- Function: the floor of a wide linen drawer.
- Drawer inside: 904 mm wide and 376 mm front to back.
- All four walls have a groove 5 mm deep and 6.2 mm wide, whose lower edge is 13.9 mm above the drawer's running edge.
- Blocks 8 mm high on the rail below pass under the floor, so it may sag 5 mm at most.
- Load: 150 N of linen, spread out.
- The drawer is glued together round this piece, which should also hold it square.
- Rooms at 35 to 60% relative humidity.
- 360 a year.

Plywood suits a floor that is glued in all round, since it hardly swells. A solid board 385 mm across the grain would move about 4 mm and force the joints.

The stock thickness of 6 mm fits the groove with 0.2 mm of play. Taken as a strip that spans only the 376 mm from front to back, it sags about 1 mm under 150 N, with a stiffness of 6000 MPa. The bending stress is about 1.3 MPa. The blocks below stay clear.

The panel is sawn to 913 x 385 mm, 1 mm less each way than the space between the groove bottoms. The walls can then close fully on their own joints, and each edge still enters its groove by about 4.5 mm. It needs no other machining.

The part in FreeCAD (millimetres):

```python
"""Drawer bottom."""

import FreeCAD as App
import Part
from FreeCAD import Vector

BOARD = 20
PLY = 6
OPENING = 465
GAP, DRAWER_D, WALL = 1, 415, 12
FACE = OPENING - GAP
JOINT_LIP = 5
TONGUE = 8
END_TO_DADO = BOARD - TONGUE - JOINT_LIP
GROOVE = 5
DRAWER_IN = FACE - WALL
x = 2 * (DRAWER_IN + GROOVE) - 1
y = DRAWER_D - END_TO_DADO - WALL - BOARD + 2 * GROOVE - 1
z = PLY

result = Part.makeBox(x, y, z, Vector(-x / 2, 0, 0))
Part.show(result)
```
